- A floor robot's brush roller runs at 1,300 rpm. This part supports its free end, and must come out with the roller, without tools.
- Datum: the roller's end face, on its axis; distances run outward.
- Roller pin: 3 mm steel, standing out 4.5 mm. It runs in a sintered bush, 3 × 6 × 4 mm.
- Frame wall: from 2.6 to 4.8 mm. Its slot is open below, 12.5 mm wide at the mouth and 12.1 at the roof, which lies 6 mm above the axis.
- A guard closes the slot up to 6 mm below the axis.
- Beyond the wall, the chassis begins at 8.3 mm.
- Load: 8.5 N across the pin if the brush jams at this end.
- Hair and grit all round.
- 150,000 a year.

The slot and the guard leave a 12 mm square, and the body is an 11.7 mm square block, which cannot turn with the pin. It has 0.3 mm of play in height and 0.4 mm in width. A 12 mm body would be too tight. With only 0.1 mm of play in width at the roof, it might stick there once the guard is off; with none in height, it might keep the guard from closing. PA6 grows by some 0.08 mm over 12 mm in room air, and moulding scatter and grit come on top.

An 18 mm square flange, 2 mm thick, lies between roller and wall. It is wider than the slot, so the cap cannot slip outward, and it covers the slot against hair.

The bush is pressed into a 5.94 mm bore, 4 mm deep, with 2.9 mm of wall on each flat side. Behind it the bore narrows to 3.6 mm and stops 1.4 mm short of the outer face, so dirt cannot enter from outside. The jam load gives 8.5 / (3 × 4) = 0.7 MPa in the bush.

I injection mould it in PA6, which takes the press fit and repeated handling without cracking. Flange, body and bores all lie on one axis, so a plain two-part mould does it.

CAD program (CadQuery, mm):

```python
"""Bearing cap. z = 0 is the flange's face toward the roller, 0.2 mm outward of the roller's end face; z runs outward."""

import cadquery as cq

WALL = 2.0
DRAFT = 0.6
CAP_W = 12.0  # the square that the frame's slot and the guard leave; the body is 0.3 smaller, to drop out freely
ROLLER_PIN = (3.0, 10.0)
CAP_BUSH = (6.0, 4.0)

flange = cq.Workplane("XY").rect(18, 18).extrude(WALL).edges("|Z").fillet(3)
body = (
    cq.Workplane("XY", origin=(0, 0, WALL))
    .placeSketch(cq.Sketch().rect(CAP_W - 0.3, CAP_W - 0.3).vertices().fillet(3))
    .extrude(6 - WALL, taper=DRAFT)
)
bush_bore = cq.Workplane("XY").circle((CAP_BUSH[0] - 0.06) / 2).extrude(CAP_BUSH[1])
pin_bore = cq.Workplane("XY").circle((ROLLER_PIN[0] + 0.6) / 2).extrude(4.6)

cap = (
    flange.union(body)
    .cut(bush_bore)
    .cut(pin_bore)
    .faces("<Z")
    .edges(cq.selectors.NearestToPointSelector((0, 0, 0)))
    .chamfer(0.3)
)

result = cap
```
